Before potting, five wound ring inductors lie in an aluminium trough, on one common axis. Something must hold each one off the metal and apart from the next until the silicone has cured, and it then stays in the potting for good.

Heights count from the trough's floor, which is flat for 10.3 mm to either side of the middle. The inductors' axis is at 45. Each winding is 84 in diameter and 47 long, weighs about 1 kg with its core, and sits at 52 mm pitch. The end inductors' centres are 27 from the trough's end walls at floor level.

The windings carry up to 1,100 V against the earthed trough and run hot. The silicone must reach everywhere. Quantity: 300,000 a year.

The piece must insulate, stand the heat of the winding and cost little, so it is moulded in glass-filled, flame-retardant PBT. It pulls straight out of the mould, parted at its sole.

The sole is 51 × 20 × 1.5. It lies wholly on the flat of the floor, and at 52 pitch leaves 1 mm to the next saddle, so the row spaces itself.

Two low cross ribs, 22 apart, are hollowed to the winding's 42 mm radius. They carry it 3 mm above the floor, with 1.5 mm of room over the sole for silicone to run under.

A thin wall at each end rises to 16 and stands a few tenths from the winding's face. That keeps the inductor from sliding along the trough. The walls are only about 15 wide, so most of each face is open to the potting, which carries the heat away.

The part in CadQuery (millimetres):

```python
"""Inductor saddle. Holds a winding off the box's floor and apart from its neighbours until the potting has cured."""

import math
import cadquery as cq

DRAFT = 1
BOX_RADIUS = 45
INDUCTOR_CORE = (74, 45, 35)
INDUCTOR_BUILD = (5, 6, 6)
SADDLE, SADDLE_WALL, SADDLE_RIBS = (51, 20, 16), 1.5, 22


def rib(x, span, high, thick, draft=DRAFT):
    """A drafted rib across the saddle at x, with its thickness at the tip."""
    root = thick + 2 * high * math.tan(math.radians(draft))
    return (
        cq.Workplane("XY", origin=(x, 0, 0))
        .slot2D(span + root, root, 90)
        .workplane(offset=high)
        .slot2D(span + thick, thick, 90)
        .loft(ruled=True)
    )


long, wide, high = SADDLE

winding = (
    cq.Workplane("YZ", origin=(-long / 2, 0, BOX_RADIUS))
    .circle(INDUCTOR_CORE[0] / 2 + INDUCTOR_BUILD[0])
    .extrude(long)
)

saddle = (
    cq.Workplane("XY")
    .box(long, wide, SADDLE_WALL, centered=(True, True, False))
    .edges("|Z")
    .fillet(1)
)
for x in (-SADDLE_RIBS / 2, SADDLE_RIBS / 2):
    saddle = saddle.union(rib(x, wide - 4, high / 2, SADDLE_WALL - 0.5).cut(winding))
for x in (1 - long / 2, long / 2 - 1):
    saddle = saddle.union(rib(x, wide - 6, high, SADDLE_WALL - 0.4))

result = saddle
```
